- Closes the bottom of a wing servo, shields its electronics and carries its lowest mounting point.
- Datum: the joint face, 30 × 10 mm, at its centre. Depths run down from it.
- Case above: its key block, x = -0.98 to 3.7 and y = ±4.18 with 2.1 mm corners, reaches 1 mm deep into the electronics bay and locates this part.
- Motor: 10 mm across at x = -6.75, held from above. It ends 13.6 mm deep, its solder tags 15 mm.
- Circuit board: x = -0.8 to 11.6, upright, 16.4 mm deep, with parts and wires on both sides. Two wires run from it to the motor.
- Four M1.6 screws at x = ±13.6, y = ±3.6 reach 4.3 mm deep and clamp the case.
- Lead: three 1.1 mm wires in a soft grommet leave at +x, centred 2.2 mm deep.
- Mounting: a 3 mm hole at x = 0, 21.6 mm deep, on a seat 1 mm behind the mid plane. Side load up to 34 N.
- Room: 5.3 mm to each side of the mid plane. The body may reach 19 mm deep.
- Yearly need: 4,000.

The motor is as thick as the joint face, so its 10.1 mm bore cannot stay closed. A 7.3 mm window through both faces removes the feather edges and leaves 1.5 mm of wall beside them.

The part is milled from 6061-T6, which holds the small screw threads and thin walls without a casting tool. The electronics bay is 13.5 × 8.4 mm inside 0.8 mm walls and over a 1.2 mm floor. Its 2.1 mm corners let a stout cutter reach down 17.1 mm. They also keep 0.6 mm of metal round the tapped holes below the lead-in, where square corners would leave 0.3. A channel 4.2 mm wide takes the motor's wires under the can.

The grommet drops into a notch 2.4 mm wide and 4.4 mm deep, open at the joint, so the lead can be soldered before the case goes on. The foot lug is 10 mm wide, 2 mm thick and stands out 6 mm.

The model, in build123d:

```python
"""Lower case. The origin is the centre of its base; the joint face lies at z = 18.3."""

from build123d import *

CASE_W, CASE_T, CASE_R = 30, 10, 0.7
LOWER_H, MIDDLE_H, TOP_H = 18.3, 9.2, 8
EDGE = 0.2  # chamfer round the base
LEAD_IN = 0.3
BASE_Z = 6.3  # height of the base in the assembled product
MIDDLE_Z = BASE_Z + LOWER_H
TOP_Z = MIDDLE_Z + MIDDLE_H
CASE_TOP = TOP_Z + TOP_H
LUG_T, LUG_OUT, LUG_HOLE, LUG_EDGE = 2, 6, 3, 0.1
FOOT_LUG_W = 10
FOOT_LUG_R = 0.7
MOUNT_DROP = 35
MOUNT_Z = CASE_TOP - 3.8
FOOT_Z = MOUNT_Z - MOUNT_DROP
CORNER = 2.8
SCREW_SPAN_X, SCREW_SPAN_Y = CASE_W - CORNER, CASE_T - CORNER
SCREW_D = 1.6
SCREW_THREAD_DEPTH = 5
MOTOR_X = -6.75
WINDOW_W = 7.3
WINDOW_Z = BASE_Z + 4.5
MOTOR_BORE = 10.1  # clears the motor by 0.05 all round; no glue here
POCKET_R = 2.1
BAY_X0, BAY_X1, BAY_T, FLOOR = -1, 12.5, 8.4, 1.2  # electronics bay of the lower case
TAG_ROOM_D, CHANNEL_W = 8.4, 4.2
LEAD_Z = BASE_Z + 16.1
NOTCH_W = 2.4
NOTCH_DEPTH = 2 * (MIDDLE_Z - LEAD_Z)
DOWN = (Align.CENTER, Align.CENTER, Align.MAX)


def lug_plate(width, z0, z1, radius, holes):
    """A plate on the case's mid plane, with broken edges and chamfered holes at (x, z)."""
    with BuildPart(mode=Mode.PRIVATE) as plate:
        with BuildSketch(Plane.XZ):
            with Locations((0, (z0 + z1) / 2)):
                RectangleRounded(width, z1 - z0, radius)
            with Locations(*holes):
                Circle(LUG_HOLE / 2, mode=Mode.SUBTRACT)
        extrude(amount=LUG_T / 2, both=True)
        chamfer(plate.faces().filter_by(Axis.Y).edges(), LUG_EDGE)
    return plate.part


def mouth(face, length, width, radius, size):
    """The cut of a lead-in round a pocket with round corners; the face looks out of the metal."""
    with BuildPart(mode=Mode.PRIVATE) as cut:
        with BuildSketch(face.offset(-LEAD_IN)):
            RectangleRounded(length, width, radius)
        extrude(amount=size, taper=-45)
    return cut.part


def notch(face, length, width, depth):
    """The cut of a notch along x with a lead-in on both flanks; the face looks out of the metal."""
    flank = [(width / 2, -depth), (width / 2, -LEAD_IN), (width / 2 + LEAD_IN, 0)]
    with BuildPart(mode=Mode.PRIVATE) as cut:
        with BuildSketch(face.location * Plane.YZ.location):
            Polygon(*flank, *[(-y, z) for y, z in reversed(flank)], align=None)
        extrude(amount=length / 2, both=True)
    return cut.part


with BuildPart() as case:
    with BuildSketch():
        RectangleRounded(CASE_W, CASE_T, CASE_R)
    extrude(amount=LOWER_H)
    chamfer(case.faces().sort_by(Axis.Z)[0].edges(), EDGE)
    add(lug_plate(FOOT_LUG_W, -LUG_OUT, FLOOR, FOOT_LUG_R, [(0, FOOT_Z - BASE_Z)]))
    with BuildSketch(Plane.XY.offset(LOWER_H)):  # electronics bay, room under the motor, and the wire channel between them
        with Locations(((BAY_X0 + BAY_X1) / 2, 0)):
            RectangleRounded(BAY_X1 - BAY_X0, BAY_T, POCKET_R)
        with Locations((MOTOR_X, 0)):
            Circle(TAG_ROOM_D / 2)
            Rectangle(-MOTOR_X + POCKET_R, CHANNEL_W, align=(Align.MIN, Align.CENTER))
    extrude(amount=FLOOR - LOWER_H, mode=Mode.SUBTRACT)
    with BuildSketch(Plane.XY.offset(LOWER_H)):  # motor bore and lower part of the windows
        with Locations((MOTOR_X, 0)):
            Circle(MOTOR_BORE / 2)
            Rectangle(WINDOW_W, CASE_T)
    extrude(amount=WINDOW_Z - MIDDLE_Z, mode=Mode.SUBTRACT)
    with Locations((MOTOR_X, 0, LOWER_H)):  # lead-ins for the motor and the key block
        Cone(MOTOR_BORE / 2, MOTOR_BORE / 2 + LEAD_IN, LEAD_IN, align=DOWN, mode=Mode.SUBTRACT)
    add(mouth(Plane(((BAY_X0 + BAY_X1) / 2, 0, LOWER_H)), BAY_X1 - BAY_X0, BAY_T, POCKET_R, LEAD_IN), mode=Mode.SUBTRACT)
    add(notch(Plane((BAY_X1, 0, LOWER_H)), CASE_W - 2 * BAY_X1, NOTCH_W, NOTCH_DEPTH), mode=Mode.SUBTRACT)  # notch for the grommet
    with Locations((0, 0, LOWER_H)):
        with GridLocations(SCREW_SPAN_X, SCREW_SPAN_Y, 2, 2):
            Hole(SCREW_D / 2, SCREW_THREAD_DEPTH)

result = case.part
```
